A coreless motor in a toy quadcopter turns its rotor through a 6:1 spur stage, and this is the small wheel on the motor's shaft, running at up to 34,200 rpm with a peak torque of 1.3 mN m. The shaft is 1.0 mm in diameter and stands 2.6 mm out of the can's face, through a nose 3 mm across and 0.5 mm high; the mating acetal gear has 54 teeth of module 0.4 and 20 degrees with a profile shift of -0.3, lies 12.65 mm away, and occupies 0.9 to 2.4 mm from the can's face. Everything must stay within a 5.7 mm diameter and 3.8 mm of that face; 400,000 pieces are required yearly.

Six to one against 54 teeth means 9 teeth. So few would be deeply undercut, so the profile is shifted by +0.3, which also balances the gear's shift. The root radius becomes 1.42 mm and leaves 0.94 mm of plastic round the bore.

At peak torque the teeth carry 1.3 / 1.8 = 0.7 N. PA6 takes this, and it runs well against acetal.

The wheel is 2.55 mm long and overlaps the gear's face at both ends. Its 0.96 mm bore presses onto the 1.0 mm shaft and has a floor 0.6 mm thick. Pushing until the shaft meets that floor sets the height without a gauge, and leaves 0.15 mm to the motor's nose. A chamfer leads the shaft in.

It is injection moulded with the gate on the axis, so it shrinks evenly and runs true.

CAD program (build123d, mm):

```python
"""Pinion. Its closed end lies on z = 0, 3.2 mm from the can's face; +z points to the motor."""

import math
from build123d import *

DRAFT = 0.6  # degrees, the default of post; both cuts below set their own
MODULE = 0.4
PINION_TEETH = 9
SHIFT = 0.3
BACKLASH = 0.04
PINION_L, PINION_BORE, PINION_FLOOR = 2.55, 0.96, 0.6  # the shaft stops on the bore's floor
CUT = Mode.SUBTRACT


def slope(degrees):
    return math.tan(math.radians(degrees))


def polar(radius, degrees):
    return radius * math.cos(math.radians(degrees)), radius * math.sin(math.radians(degrees))


def post(x, y, root, tip, d, draft=DRAFT, mode=Mode.ADD):
    """A round boss or cored hole of diameter d at its tip, drafted toward its root."""
    with BuildSketch(Plane.XY.offset(root)) as foot:
        with Locations((x, y)):
            Circle(d / 2 + abs(tip - root) * slope(draft))
    with BuildSketch(Plane.XY.offset(tip)) as head:
        with Locations((x, y)):
            Circle(d / 2)
    if draft:
        loft([foot.sketch, head.sketch], ruled=True, mode=mode)
    else:
        extrude(foot.sketch, tip - root, mode=mode)


def involute_gear(teeth, shift):
    """Spur teeth of 20 degrees, one of them on +x."""
    pressure, pitch_r = math.radians(20), MODULE * teeth / 2
    base_r, tip_r, root_r = pitch_r * math.cos(pressure), pitch_r + MODULE * (1 + shift), pitch_r - MODULE * (1.25 - shift)
    thickness = MODULE * (math.pi / 2 + 2 * shift * math.tan(pressure)) - BACKLASH

    def half_angle(r):
        roll = math.acos(min(base_r / r, 1))
        return math.degrees(thickness / (2 * pitch_r) + math.tan(pressure) - pressure - math.tan(roll) + roll)

    start_r = max(base_r, root_r)
    radii = [start_r + (tip_r - start_r) * part for part in (0, 0.4, 1)]
    with BuildSketch() as wheel:
        with BuildLine():
            for k in range(teeth):
                middle, following = 360 * k / teeth, 360 * (k + 1) / teeth
                for side in (-1, 1):
                    ThreePointArc(*[polar(r, middle + side * half_angle(r)) for r in radii])
                    if root_r < base_r:
                        Line(*[polar(r, middle + side * half_angle(base_r)) for r in (root_r, base_r)])
                Line(polar(tip_r, middle - half_angle(tip_r)), polar(tip_r, middle + half_angle(tip_r)))
                Line(polar(root_r, middle + half_angle(root_r)), polar(root_r, following - half_angle(root_r)))
        make_face()
    return wheel.sketch


with BuildPart() as pinion:
    extrude(involute_gear(PINION_TEETH, SHIFT), PINION_L, dir=(0, 0, 1))
    post(0, 0, PINION_L, PINION_FLOOR, PINION_BORE, draft=0, mode=CUT)
    post(0, 0, PINION_L, PINION_L - 0.3, PINION_BORE, draft=30, mode=CUT)

result = pinion.part
```
